- Holds the home switch of a sliding table beneath a steel deck.
- Datum: deck underside, at the side face of the passing bearing block, level with the switch's middle. X away from the block, Y along its travel, Z up; mm.
- Deck: two welded M4 studs at X 33.7, Y ±8, 12 long, with a 5.5 flange at the root. Their nuts are serrated, with a 10 flange that spans a slot.
- Switch: 20 × 10 × 6.4, two M2 screws 9.5 apart along Y, fitted from below, lever towards the block.
- The block's side face spans Z −13 to −31 and must meet the lever.
- The lever trips when the screw line is 9.1 from the block; closer than 8.3 damages it. Aim for 8.7.
- Load: the lever's force only, but the setting must hold for years.
- One per machine, 400 a year. Dusty, sometimes wet.

The switch works in a window of 9.1 − 8.3 = 0.8 mm. Two weld studs and two bends won't hold that reliably, so the bracket has to be adjustable.

It is a Z in 2 mm DC01, 30 wide, zinc plated. The upper flange lies against the deck, and the lower shelf has its underside 15 below it. The 6.4 mm switch then hangs from Z −15 to −21.4, within the height of the block's face.

The stud holes are slots along X that give 2 mm each way. They are 6 wide, so the studs' 5.5 flanges drop in and the bracket lies flat.

The shelf is tapped M2. Two millimetres give five threads, enough for a switch, and no loose nuts have to be held under the deck.

CAD program (FreeCAD, mm):

```python
"""Switch bracket."""

import FreeCAD as App
import Part
from FreeCAD import Vector

UP = Vector(0, 0, 1)
SIDES = (-1, 1)
THICK = 2
STUD_HOLE = 6
SWITCH_P = 9.5
SHELF_DROP, SHELF_WEB, SHELF_STUDS = 15, 13, [(25, -8), (25, 8)]
SHELF_SETTING = 2  # slots let the switch be set this far to or from the bearing block


def holes(d, depth, along, mouths):
    """Plain holes from their mouths along one direction."""
    return [Part.makeCylinder(d / 2, depth, Vector(*mouth), along) for mouth in mouths]


def arc(start, centre, end):
    """The arc of at most half a turn, bulging away from its centre towards the given side."""
    radius = (start - centre).Length
    middle = ((start + end) * 0.5 - centre).normalize() * radius
    return Part.Arc(start, centre + middle, end).toShape()


def line(start, end):
    return Part.LineSegment(start, end).toShape()


def slot(x, y, z, reach, d, depth):
    """A slot along x, cut upwards from z; its end centres lie reach to each side of x."""
    r = d / 2
    a, b = Vector(x - reach, y - r, z), Vector(x + reach, y - r, z)
    c, e = Vector(x + reach, y + r, z), Vector(x - reach, y + r, z)
    outline = Part.Wire([
        line(a, b),
        Part.Arc(b, Vector(x + reach + r, y, z), c).toShape(),
        line(c, e),
        Part.Arc(e, Vector(x - reach - r, y, z), a).toShape(),
    ])
    return Part.Face(outline).extrude(UP * depth)


def make_switch_bracket():
    """Origin: between the switch's screws, on the shelf's underside."""
    width = 30
    tip = SHELF_WEB + THICK + 18

    def at(x, z):
        return Vector(x, -width / 2, z)

    # bends have an inner radius of THICK and an outer radius of 2 * THICK
    low = at(SHELF_WEB - 2 * THICK, 2 * THICK)
    high = at(SHELF_WEB + THICK, SHELF_DROP - 2 * THICK)
    p = [
        at(-5, 0),
        at(low.x, 0),
        at(SHELF_WEB, low.z),
        at(SHELF_WEB, high.z),
        at(high.x, SHELF_DROP - THICK),
        at(tip, SHELF_DROP - THICK),
        at(tip, SHELF_DROP),
        at(high.x, SHELF_DROP),
        at(SHELF_WEB - THICK, high.z),
        at(SHELF_WEB - THICK, low.z),
        at(low.x, THICK),
        at(-5, THICK),
    ]
    section = Part.Wire([
        line(p[0], p[1]),
        arc(p[1], low, p[2]),
        line(p[2], p[3]),
        arc(p[3], high, p[4]),
        line(p[4], p[5]),
        line(p[5], p[6]),
        line(p[6], p[7]),
        arc(p[7], high, p[8]),
        line(p[8], p[9]),
        arc(p[9], low, p[10]),
        line(p[10], p[11]),
        line(p[11], p[0]),
    ])
    bracket = Part.Face(section).extrude(Vector(0, width, 0))

    corners = [e for e in bracket.Edges
               if abs(e.CenterOfMass.x - tip) < 1e-4 and abs(abs(e.CenterOfMass.y) - width / 2) < 1e-4]
    bracket = bracket.makeFillet(3, corners)

    cuts = holes(2, THICK, UP, [(0, j * SWITCH_P / 2, 0) for j in SIDES])
    cuts += [slot(x, y, SHELF_DROP - THICK, SHELF_SETTING, STUD_HOLE, THICK) for x, y in SHELF_STUDS]
    return bracket.cut(cuts).removeSplitter()


result = make_switch_bracket()
Part.show(result)
```
